- Job: close the lower end of a needle mast, hold its lead screw's lower bearing, and carry the motor unit that hangs behind the mast.
- Datum: x and y from the mast's axis, y to the rear, z from the flat shoe that the part stands on.
- Spine: a 16 mm wide bar whose rear face is at y = -10.5. M4 screws come through it at x = -3, z = 5 and 15, and M2.5 screws at x = 4.5, z = 7.5 and 15. A guide rail starts on it at z = 18.5.
- Bearing: 9 mm outside, 4 high, at (0, 4), its top at z = 5.
- Pulleys 13 mm across, from z = 5.5 up at (0, 4) and from z = 10.5 up at (-8, 30.8).
- Motor unit: two legs stand on z = 5 at x = -19.75 and 3.75, y = 30.8, each with an M2.5 thread from below. The motor's own four screws, at x = -19.5 and 3.5, y = 19.3 and 42.3, are driven from below too.
- The mast tube's rear wall, y = 14.5 to 16, has an opening 20 mm wide.
- Flat cables pass at x = 8.5.
- Load: 86 N downward on the bearing, when the drive stalls.
- 150 a year, indoors.

Bearing and motor legs must keep their distance, because a short belt runs between them. I therefore put both on one plate, milled from 6061-T6 from above.

The plate is 5 mm thick: 4 mm for the bearing's seat and 1 mm as its floor, with a 7 mm hole that keeps the inner ring free. It lies flat on the shoe, so the screw's 86 N pass straight down. For the same reason the leg screws are countersunk.

A neck 16 mm wide passes the mast's 20 mm opening. Behind the mast the plate widens to the left only, since the cables pass on the right.

At the front a post 6.5 mm thick rises to z = 18 for the four screws from the spine. It ends 0.5 mm below the rail and 1.5 mm in front of the pulley. The lower M4 thread goes 8.1 mm deep and stops short of the bearing. A 4.5 mm hole lets a driver reach one of the motor's screws.

The part in CadQuery (millimetres):

```python
"""Mast foot."""

import math
import cadquery as cq

PITCH = {2: 0.4, 2.5: 0.45, 3: 0.5, 4: 0.7, 5: 0.8, 6: 1, 8: 0.75}  # M8 is a fine thread
CLEAR = {2: 2.4, 2.5: 2.9, 3: 3.4, 4: 4.5, 5: 5.5, 6: 6.6}
SINK = 2.24  # ISO 10642 head over thread
SLIP = 0.02
MOTOR_28 = dict(side=28, length=51, pitch=23, pilot=22, boss=2, shaft=5, reach=20, corner=2.5)  # NEMA 11
Z_BELT_CENTRES = 28
MAST_D = 32
MAST_WALL = 1.5
MAST_FRONT = MAST_WALL - MAST_D / 2  # inside of the front wall
LUG_X = -3
LUG_SCREWS = (5, 15)
SPINE_W, SPINE_T, SPINE_SCREWS = 16, 4, (7.5, 15)
SPINE_FACE = MAST_FRONT + SPINE_T
SCREW_Y = 4
MAST_FOOT_T, FOOT_POST, FOOT_POST_SCREW, FOOT_DECK = 5, (6.5, 18), 4.5, ((-23.5, 8), (22, 39))
Z_MOTOR_X = -8
Z_MOTOR_Y = SCREW_Y + math.sqrt(Z_BELT_CENTRES ** 2 - Z_MOTOR_X ** 2)
Z_PLATE_W = 29
Z_PLATE_LEG = (5.5, 15)
BEARING = (4, 9, 4)
BEARING_RELIEF = 7
SIDES = (-1, 1)


def tap(body, face, points, m, depth, blind=True):
    """Tapped holes at the major diameter; under a blind thread the core hole runs on for two pitches."""
    body = body.copyWorkplane(face).pushPoints(points).hole(m, depth)
    if blind:
        body = body.copyWorkplane(face).pushPoints(points).hole(m - PITCH[m], depth + 2 * PITCH[m])
    return body


Z_PLATE_LEGS = [s * (Z_PLATE_W - Z_PLATE_LEG[0]) / 2 for s in SIDES]  # from the motor's axis

half, ((left, right), (front, rear)) = SPINE_W / 2, FOOT_DECK
outline = [(-half, SPINE_FACE), (right, SPINE_FACE), (right, rear), (left, rear), (left, front), (-half, front)]

top = cq.Workplane("XY", origin=(0, 0, MAST_FOOT_T))
underside = cq.Workplane(cq.Plane(origin=(0, Z_MOTOR_Y, 0), xDir=(1, 0, 0), normal=(0, 0, -1)))
spine_face = cq.Workplane("XZ", origin=(0, SPINE_FACE, 0))

part = (
    cq.Workplane("XY")
    .polyline(outline)
    .close()
    .extrude(MAST_FOOT_T)
    .edges("|Z and (>Y or <X)")
    .fillet(2)
    .edges(cq.selectors.NearestToPointSelector((-half, front, MAST_FOOT_T / 2)))
    .fillet(4.2)
)
post = (
    cq.Workplane("XY")
    .box(SPINE_W, FOOT_POST[0], FOOT_POST[1] - MAST_FOOT_T, centered=(True, False, False))
    .translate((0, SPINE_FACE, MAST_FOOT_T))
)
part = part.union(post)

part = (
    part.copyWorkplane(top)
    .pushPoints([(0, SCREW_Y)])
    .cskHole(BEARING[1] + SLIP, BEARING[1] + 0.6, 90, BEARING[2])
    .copyWorkplane(top)
    .pushPoints([(0, SCREW_Y)])
    .hole(BEARING_RELIEF, MAST_FOOT_T)
    .copyWorkplane(underside)
    .pushPoints([(Z_MOTOR_X + x, 0) for x in Z_PLATE_LEGS])
    .cskHole(CLEAR[2.5], 2.5 * SINK, 90, MAST_FOOT_T)
    .copyWorkplane(top)
    .pushPoints([(Z_MOTOR_X + MOTOR_28["pitch"] / 2, Z_MOTOR_Y - MOTOR_28["pitch"] / 2)])
    .hole(4.5, MAST_FOOT_T)  # for the driver, to a motor screw
)
part = tap(part, spine_face, [(LUG_X, z) for z in LUG_SCREWS], 4, FOOT_POST[0] + 1.6)
part = tap(part, spine_face, [(FOOT_POST_SCREW, z) for z in SPINE_SCREWS], 2.5, FOOT_POST[0], blind=False)

result = part
```
